- The white of a robot's eye, with a dark pupil in its middle, seen from several metres.
- It lies in a black cup. Datum: floor of the cup's recess, on the eye's axis; z forward, in mm.
- Recess: 32.2 mm across, open at z 4.
- An M5 button-head screw on the axis holds it. The black head, 9.5 mm across and 2.75 high, serves as the pupil; its underside sits at z 2.
- People may touch it; otherwise there is no load.
- Quantity: 80 a year, for 40 robots.

The screw's head is the pupil, so the disc has to present it cleanly. A pocket 10 mm across takes the head with a narrow gap all round. Its floor is 2 mm thick, which sets the height of the screw's head, and the head ends 1.25 mm below the front.

The disc is 32 mm across, 0.2 mm less than the recess. Its rim is 4 mm high and ends level with the cup. From there the front rises as a shallow cone to a flat land 16 mm across at z 6, so the eye looks domed and not like a washer.

White acetal rod is turned at the back and rim, parted off, then turned at the front. The material needs no paint that fingers could wear off. A 0.5 mm chamfer at the back helps it into the cup.

CAD program (FreeCAD, mm):

```python
"""Eye white. The white of the eye; the black head of its screw is the pupil."""

import FreeCAD as App
import Part
from FreeCAD import Vector

CLEAR = {2: 2.4, 3: 3.6, 4: 4.8, 5: 5.5, 6: 6.6}  # ISO 273 clearance holes; coarse for M3 and M4, which join bent pieces
LEAD_IN = 0.5
IRIS_D, IRIS_THICK, IRIS_SINK, IRIS_LAND, PUPIL_D, PUPIL_SINK = 32, 6, 4, 16, 10, 4

r, pupil, floor = IRIS_D / 2, PUPIL_D / 2, IRIS_THICK - PUPIL_SINK

lead_in = Part.makeCone(r - LEAD_IN, r, LEAD_IN)
rim = Part.makeCylinder(r, IRIS_SINK - LEAD_IN, Vector(0, 0, LEAD_IN))
slope = Part.makeCone(r, IRIS_LAND / 2, IRIS_THICK - IRIS_SINK, Vector(0, 0, IRIS_SINK))
white = lead_in.multiFuse([rim, slope]).removeSplitter()

white = white.cut(Part.makeCylinder(pupil, PUPIL_SINK, Vector(0, 0, floor)))
white = white.cut(Part.makeCylinder(CLEAR[5] / 2, IRIS_THICK))

result = white
Part.show(result)
```
